Design the fixed axle of an overhung rail wheel. All positions are from the rail's centreline, positive toward the open side.

The wheel's two bearings, bore 20 mm, span +20 to -20 with a loose spacer between them. A loose collar fills -20 to -35. Then comes the truck: walls with reamed 20 mm holes, outer faces at -35 and -210, and a tube between them that takes clamping force. Past -210 there is 50 mm of room.

The wheel presses with up to 3 kN at 0. The bearings' inner rings must not creep, and nothing may touch the outer rings, so stay within 28 mm diameter there. A fitter must be able to draw the axle out toward the open side, and to stop it turning from that side. It works among steel dust; 240 are needed a year.

One turned piece of C45 clamps the whole stack: a head at the open end, an M16 thread at the other. The nut pulls inner rings, spacer, collar, walls and tube together.

The worst section is at the truck's face, 35 mm from the load. There 3000 x 35 = 105,000 N mm on a 19.96 mm shank (781 mm³) gives 134 MPa. The nut's pull comes on top. Tightened with 80 N m beyond the lock nut's own drag, it clamps with about 80,000 / (0.2 x 16) = 25,000 N, which adds 80 MPa on the shank's 313 mm². The axle doesn't turn, so the bending doesn't reverse, and the sum of 214 MPa stays below the yield of C45, about 300 MPa. Don't use the 200 N m that suit an M16 bolt of class 8.8: they would put 62,500 N on the thread's 157 mm², or 398 MPa, and stretch it.

The first 40 mm are 20.01 mm in diameter, a light press in the inner rings. Beyond that the shank drops to 19.96 mm, so it slides through the reamed walls and can be drawn out again.

The shank ends 2 mm short of the truck's inner face, so the nut bears on the truck and not on a shoulder. The 27 mm of thread take a washer and a lock nut. The head is 28 mm in diameter and 8 mm thick, with a 10 mm hexagon socket to hold it against the nut.

The part in build123d (millimetres):

```python
"""Axle. z = 0 is the head's clamping face, at +20 from the rail's centreline; z runs toward the truck, the brief's negative way."""

import math
from build123d import *

Z = Vector(0, 0, 1)
JOURNAL_PRESS = 0.01
TRUCK_IN = -210
WHEEL_W = 40
AXLE_D, AXLE_PLAY, AXLE_HEAD_D, AXLE_HEAD, AXLE_THREAD, AXLE_END = 20, 0.04, 28, 8, 16, 27
AXLE_SHANK = WHEEL_W / 2 - TRUCK_IN - 2
AXLE_KEY, AXLE_KEY_DEEP, AXLE_KEY_PILOT = 10, 6, 9.8  # for a hexagon key, to hold the axle against its nut


def boss(d, points, along, length, mode=Mode.ADD):
    with Locations(*[Plane(p, z_dir=along) for p in points]):
        Cylinder(d / 2, length, align=(Align.CENTER, Align.CENTER, Align.MIN), mode=mode)


def disc(d, z0, z1, mode=Mode.ADD):
    boss(d, [(0, 0, z0)], Z, z1 - z0, mode)


def hexagon(af, z0, z1, at=(0, 0), mode=Mode.ADD):
    corners = [(at[0] + x, at[1] + y) for x, y in circle_of(af / math.cos(math.pi / 6), 6, 0)]
    extrude(outline(corners, Plane.XY.offset(z0)), z1 - z0, dir=Z, mode=mode)


def circle_of(d, count, first=45):
    turns = [math.radians(first + 360 * k / count) for k in range(count)]
    return [(d / 2 * math.cos(t), d / 2 * math.sin(t)) for t in turns]


def outline(corners, plane=Plane.XY):
    """A face through corners (x, y) or (x, y, radius)."""
    face = Face(Wire.make_polygon([c[:2] for c in corners]))
    for x, y, radius in [c for c in corners if len(c) > 2]:
        face = face.fillet_2d(radius, [face.vertices().sort_by_distance((x, y, 0))[0]])
    return plane * face


def turned(profile):
    """A revolve about z of corners (diameter, z)."""
    revolve(outline([(c[0] / 2, *c[1:]) for c in profile], Plane.XZ), Axis.Z)


journal, shank, tip = AXLE_D + JOURNAL_PRESS, AXLE_D - AXLE_PLAY, AXLE_SHANK + AXLE_END
with BuildPart() as p:
    turned([(0, -AXLE_HEAD), (AXLE_HEAD_D - 2, -AXLE_HEAD), (AXLE_HEAD_D, 1 - AXLE_HEAD), (AXLE_HEAD_D, 0), (journal, 0), (journal, WHEEL_W), (shank, WHEEL_W + 1),
            (shank, AXLE_SHANK - 1), (shank - 2, AXLE_SHANK), (AXLE_THREAD, AXLE_SHANK), (AXLE_THREAD, tip - 1.5), (AXLE_THREAD - 3, tip), (0, tip)])
    hexagon(AXLE_KEY, -AXLE_HEAD, AXLE_KEY_DEEP - AXLE_HEAD, mode=Mode.SUBTRACT)
    disc(AXLE_KEY_PILOT, -AXLE_HEAD, -1, Mode.SUBTRACT)

result = p.part
```
